The power transistors of a robot joint sit on a circuit board above the brake, and their heat has to reach the aluminium housing. Measured from the joint's axis and the housing's ledge, with x pointing outward, the hot patch is 8 × 28 mm, centred at x = 39 mm on the board's underside, 30.6 mm up. A soft pad 1 mm thick goes against it and should be squeezed to 0.8 mm. The ledge has two M3 threads at x = 48, y = ±8 mm. Keep clear of a brake plate of 34.5 mm radius, the housing wall at 56.2 mm radius, and a lower board whose opening runs from x = 34 to 64 mm and 21 mm to each side. The part itself may add no more than 1 K per watt. Three thousand are needed a year.

Heat wants a short, straight path, so an upright stands directly under the hot patch and covers it: 8 mm thick and 28 mm long. It is 29.8 mm high, which leaves the pad its 0.8 mm. In 6063-T6, at about 200 W/m K, its resistance is 0.0298 / (200 × 0.008 × 0.028) = 0.67 K/W.

A foot 4 mm thick runs outward to x = 52 mm for the two M3 screws. Their heads stand clear of the upright, where a key reaches them from above. The upright's inner face at x = 35 mm passes the brake plate by 0.5 mm.

The section is the same along its whole length, so I have it extruded as an L, saw off 28 mm pieces and drill two 3.4 mm holes in a jig. As extruded, the upright's height varies by about ±0.25 mm, more than the 0.2 mm by which the pad is squeezed, and a low one would not press the pad against the board. So the L is ordered with its upright 0.5 mm too high, and the top is milled to 29.8 ± 0.05 mm above the foot's underside in the same jig. Milling it from solid would turn nearly half of the block into chips.

CAD program (CadQuery, mm):

```python
"""Heat bridge."""

import cadquery as cq


class L:
    """z runs from the face that the drive is screwed to up to its cap, x along the branch."""
    ledge = 81
    storey = 12


CLEARANCE = {3: 3.4}
BOARD_T = 1.6
FIRST_STOREY = 16
BRAKE_SHEET = 1
HEAT_BRIDGE_R, HEAT_BRIDGE_L, HEAT_FOOT_T, HEAT_SCREWS = (35, 43, 52), 28, 4, [(48, -8), (48, 8)]
GAP_PAD_ROOM = 0.8
L.boards = [L.ledge + BRAKE_SHEET + FIRST_STOREY + k * (L.storey + BOARD_T) for k in range(3)]

HEAT_BRIDGE_H = L.boards[1] - L.ledge - GAP_PAD_ROOM


def heat_bridge_section():
    inner, outer, toe = HEAT_BRIDGE_R
    return [(inner, 0), (toe, 0), (toe, HEAT_FOOT_T), (outer, HEAT_FOOT_T), (outer, HEAT_BRIDGE_H), (inner, HEAT_BRIDGE_H)]


bridge = (
    cq.Workplane("XZ")
    .polyline(heat_bridge_section())
    .close()
    .extrude(HEAT_BRIDGE_L / 2, both=True)
    .copyWorkplane(cq.Workplane("XY", origin=(0, 0, HEAT_FOOT_T)))
    .pushPoints(HEAT_SCREWS)
    .hole(CLEARANCE[3], HEAT_FOOT_T + 1)
)

result = bridge
```
